- The swivel pin between a wheelchair's caster fork and its frame.
- Datum: top of the fork's crown, on the swivel axis. The crown is 4 mm thick with a 12.5 mm hole; the tyre passes 29 mm below the datum.
- Two 6001 bearings, bore 12 mm, inner ring 17.1 mm outside, at 18 to 26 and 58 to 66 mm up, with a sleeve between their inner rings.
- The bearing socket's underside is 14 mm up. Just under the lower bearing, a circlip leaves 18 mm free. Above, there is room to 120 mm.
- M12 lock nuts, 14.4 mm high, are stocked.
- Load at the wheel's axle, 50 mm behind and 107 mm below: 350 N up and 246 N rearward, as when driven against a step.
- Quantity: 2 a year, used outdoors.

The critical section is the 12 mm journal at the lower bearing, 125 mm above the wheel's axle. There 246 x 125 + 350 x 50 = 48 N m, and 48,000 / 170 mm³ = 282 MPa. Plain structural steel would have little left for a harder knock. I turn the stem from 42CrMo4 bar, sold tempered to about 30 HRC, and have it zinc plated.

A 26 mm collar seats on the crown and takes the bending there, clamped by a lock nut on a 20 mm threaded foot. The foot leaves 9 mm to the tyre. The collar is 12 mm high and ends 2 mm below the socket. A 16 mm neck passes inside the circlip and carries the lower inner ring without touching the seal.

Above, the 12 mm shank runs through both bearings to 83 mm, which leaves 17 mm for the upper nut. Two flats, 22 mm across, are milled on the collar so that a spanner holds the stem while the nuts are tightened.

CAD program (build123d, mm):

```python
"""Caster stem."""

from math import acos, sin, tan
from build123d import *

SOCKET_SEAT = 48
STEM_BEARING_Z = 214
STEM_COLLAR = (26, 12)
STEM_FLATS = 22
FORK_T = 4
CROWN_Z = 192
STEM_SEAT = STEM_BEARING_Z - CROWN_Z - FORK_T
STEM_TOP, STEM_FOOT = STEM_SEAT + SOCKET_SEAT + 17, -20
STEM_PROFILE = [(0, STEM_FOOT), (6, STEM_FOOT, 1.2), (6, 0), (STEM_COLLAR[0] / 2, 0, 0.5), (STEM_COLLAR[0] / 2, STEM_COLLAR[1], 1.5), (8, STEM_COLLAR[1]), (8, STEM_SEAT, 0.3), (6, STEM_SEAT), (6, STEM_TOP, 1.2), (0, STEM_TOP)]


def path_of(points, closed=True, chamfer=False):
    """A wire through (x, y) or (x, y, r) corners, rounded or chamfered by r."""
    edges, ends = [], []
    for k, p in enumerate(points):
        here, r = Vector(*p[:2]), p[2] if len(p) > 2 else 0
        if not r or (not closed and k in (0, len(points) - 1)):
            ends.append((here, here))
            continue
        back, on = ((Vector(*points[i % len(points)][:2]) - here).normalized() for i in (k - 1, k + 1))
        half = acos(back.dot(on)) / 2
        setback = r if chamfer else r / tan(half)
        a, b = here + back * setback, here + on * setback
        edges.append(Edge.make_line(a, b) if chamfer else Edge.make_three_point_arc(a, here + (back + on).normalized() * (r / sin(half) - r), b))
        ends.append((a, b))
    runs = zip(ends, ends[1:] + ends[:1] if closed else ends[1:])
    return Wire(edges + [Edge.make_line(a[1], b[0]) for a, b in runs if (a[1] - b[0]).length > 1e-6])


def outline(points, chamfer=False):
    face = Face(path_of(points, chamfer=chamfer))
    return face if face.normal_at().Z > 0 else -face


def oblong(x0, x1, y0, y1, r=0):
    return outline([(x0, y0, r), (x1, y0, r), (x1, y1, r), (x0, y1, r)])


def slab(face, start, end, plane=Plane.XY, mode=Mode.ADD):
    extrude(plane.offset(start) * face, end - start, dir=plane.z_dir, mode=mode)


def turned(profile, chamfer=True, mode=Mode.ADD):
    revolve(Plane.XZ * outline(profile, chamfer), Axis.Z, mode=mode)


with BuildPart() as stem:
    turned(STEM_PROFILE)
    slab(oblong(-STEM_COLLAR[0], STEM_COLLAR[0], -STEM_FLATS / 2, STEM_FLATS / 2), STEM_FOOT, STEM_TOP, mode=Mode.INTERSECT)

result = stem.part
```
